A sweeper's roller broom hangs in a cradle that pivots at its front. This is the cradle's left side, through which a worn roller is changed. From the pivot, x runs rearward and z up, in mm:

- A 25.4 bar lies on the pivot.
- Roller: 280 across, axis at (340, -120); it is drawn out sideways.
- A removable bearing plate covers the way out, held by M6 knobs at (172, -140), (190, -25) and (503, -140).
- The front wall stands at x = 192 from z = -180 to -91, then bends round the roller through (215, -36) to (250, -1), and rises from there past this part's upper edge. The rear wall stands at x = 490 up to z = 10, then leans back to (501, 40). Both must be joined to this part.
- A brush seal 12 wide is glued to the outside, along the upper edge from (262, 62) to (494, 100).
- An actuator's pin with a 16 head goes in from outside at (128, 38).
- The walls end 7.4 short of the pivot's bush.
- Load: 1500 N on a 133 lever, with the tail held at x = 490.

Wet grit; 150 a year.

The roller's way out governs the shape. I cut an opening 285 mm wide round the roller's axis and leave it open at the bottom. That gives 2.5 mm all round and stays just inside both walls, so they can be welded along its edges.

What remains above the opening is a band about 50 mm deep. With the tail held, the actuator puts 1500 × 133 / 490 = 407 N there, which bends the band with 407 × 181 = 73,700 N mm. In 6.35 mm plate that is 28 MPa, well within S235. The thickness also gives the M6 knobs a full diameter of thread in the plate itself, and leaves about 1 mm to the bush.

A 25.7 mm hole takes the bar, and an 18 mm hole passes the pin's head. There is also a 90 mm hole ahead of the roller. It is all one laser-cut blank.

The model, in build123d:

```python
"""Cradle lift side."""

import math
from functools import cache
from build123d import *

T6 = 6.35
CRADLE_WALLS = (192, 490)
CRADLE_PIN = (128, 38)
SIDE_EDGE = -190
SCROLL_R = 254
IDLER_OPENING, IDLER_KNOBS = 285, [(172, -140), (190, -25), (503, -140)]
BROOM_AT = (340, -120)
TORQUE_BAR = 25.4
BELT_CENTRES = 252
BELT_SLOPE = 7
RUBBER_LOW = -257
FLAP_FOOT = 10
FLAP_LEAN = 20
FLAP_SEAT = 32
Z = Vector(0, 0, 1)


def polar(r, degrees, about=(0, 0)):
    return about[0] + r * math.cos(math.radians(degrees)), about[1] + r * math.sin(math.radians(degrees))


def outline(*corners):
    """A polygon's sketch; a third number in a corner is its radius."""
    with BuildSketch(mode=Mode.PRIVATE) as sketch:
        area = sum(a[0] * b[1] - a[1] * b[0] for a, b in zip(corners, corners[1:] + corners[:1]))
        Polygon(*[c[:2] for c in (corners if area > 0 else corners[::-1])], align=None)
        for x, y, *radius in corners:
            if radius and radius[0]:
                fillet(sketch.vertices().sort_by_distance((x, y, 0))[0], radius[0])
    return sketch.sketch


def holes(d, points, along=Z, reach=40):
    """Holes through what lies within reach of each point, either way."""
    with Locations(*[Plane(Vector(p), z_dir=along).location for p in points]):
        Cylinder(d / 2, 2 * reach, mode=Mode.SUBTRACT)


def slots(width, t, *ends):
    """Slots through a plate t thick, each from one centre to another."""
    for a, b in ends:
        way = Vector(b) - Vector(a)
        with BuildSketch(mode=Mode.PRIVATE) as sketch:
            with Locations((Vector(a) + Vector(b)) / 2):
                SlotCenterToCenter(way.length, width, rotation=math.degrees(math.atan2(way.Y, way.X)))
        extrude(sketch.sketch, t, dir=Z, mode=Mode.SUBTRACT)


def plate(t, *corners):
    extrude(outline(*corners), t, dir=Z)


MOTOR_AT = polar(BELT_CENTRES, 180 - BELT_SLOPE, BROOM_AT)
FLAP_TOP = polar(FLAP_SEAT, 90 - FLAP_LEAN, (CRADLE_WALLS[1], FLAP_FOOT))
CRADLE_TAIL, CRADLE_TOP = CRADLE_WALLS[1] + 25, [(SCROLL_R + 8, 62), (CRADLE_WALLS[1] + 4, 100)]  # the sides' upper edge, along which their seals lie


def cradle_side():
    back, top = CRADLE_WALLS[1] + 15, CRADLE_TOP[0][1]
    plate(T6, (-24, 24, 20), (-24, -30, 20), (8, -125, 20), (70, -158, 30), (CRADLE_WALLS[0] - 36, SIDE_EDGE, 20), (CRADLE_TAIL, SIDE_EDGE, 4), (CRADLE_TAIL, -125, 10), (back, -105, 20),
          (back, FLAP_FOOT, 20), (FLAP_TOP[0] + 1, FLAP_TOP[1], 20), (*CRADLE_TOP[1], 4), (*CRADLE_TOP[0], 40), (CRADLE_PIN[0] - 12, top, 20))
    holes(TORQUE_BAR + 0.3, [(0, 0)])


@cache
def make_cradle_lift_side():
    """The broom is drawn out through its opening. Drawn flat: y is the brief's z, and the thickness runs outward from the inner face at z = 0."""
    with BuildPart() as part:
        cradle_side()
        slots(IDLER_OPENING, T6, (BROOM_AT, (BROOM_AT[0], RUBBER_LOW)))
        holes(6, IDLER_KNOBS)
        holes(18, [CRADLE_PIN])  # lets the actuator's pin in
        holes(90, [MOTOR_AT])
    return part.part


result = make_cradle_lift_side()
```
